Thirty times a year, a brake's mounting plate on a lifting arm needs a stiffener against bending up and down. The plate is 64 mm wide and 10 mm thick, and stands out level from an upright round housing of 54 mm radius, to 185 mm from the housing's axis. The stiffener goes on top, in the plate's middle plane. Two screw heads, 13 mm across, stand on the plate 152 mm from the axis and 16 mm to each side, and welds must end short of them; our welds have legs of 0.7 times the thinner part. The brake weighs 1.4 kg and hangs below, where hoses and passing hands can knock it. Above the plate, 199 mm of the housing's wall are free.

The screw heads decide the thickness. Their inner edges are 9.5 mm from the middle plane. A 10 mm rib with 7 mm welds would need 12 mm; a 6 mm rib with 4.2 mm welds needs 7.2 mm and passes between them.

So it is a triangle of 6 mm S235, laser-cut, 121 mm long and 65 mm high. It stops 10 mm before the plate's end, which leaves room to weld round the tip. At the housing, rib and plate together are about 90 times as stiff up and down as the plate alone. The heel is cut off by 8 mm to clear the plate's own seam, and the tips are 6 mm blunt so that they do not burn off.

The model, in build123d:

```python
"""Swivel rib, drawn lying flat: x runs out from the housing's wall, y up from the plate's top."""

from build123d import *

THIN_RIB = 6
SWIVEL_HOUSING = 108
BRACKET_R = 185
BRACKET_RIB_H = 65
CUT = Mode.SUBTRACT


def outline(points):
    """A face through points (x, y); a third number rounds that corner."""
    face = Face(Wire.make_polygon([Vector(*p[:2]) for p in points]))
    for p in points:
        if len(p) > 2:
            face = face.fillet_2d(p[2], [face.vertices().sort_by_distance(Vector(*p[:2]))[0]])
    return face if face.normal_at().Z > 0 else -face


def gusset(w, h, toe=6, snipe=8):
    """A corner rib, with its heel cut away for the weld that runs past it."""
    return [(snipe, 0), (w, 0), (w, toe), (toe, h), (0, h), (0, snipe)]


points = gusset(BRACKET_R - SWIVEL_HOUSING / 2 - 10, BRACKET_RIB_H)
thickness = THIN_RIB
holes = ()

with BuildPart() as plate:
    with BuildSketch():
        add(outline(points))
        for d, places in holes:
            with Locations(*places):
                Circle(d / 2, mode=CUT)
    extrude(amount=thickness)

result = plate.part
```
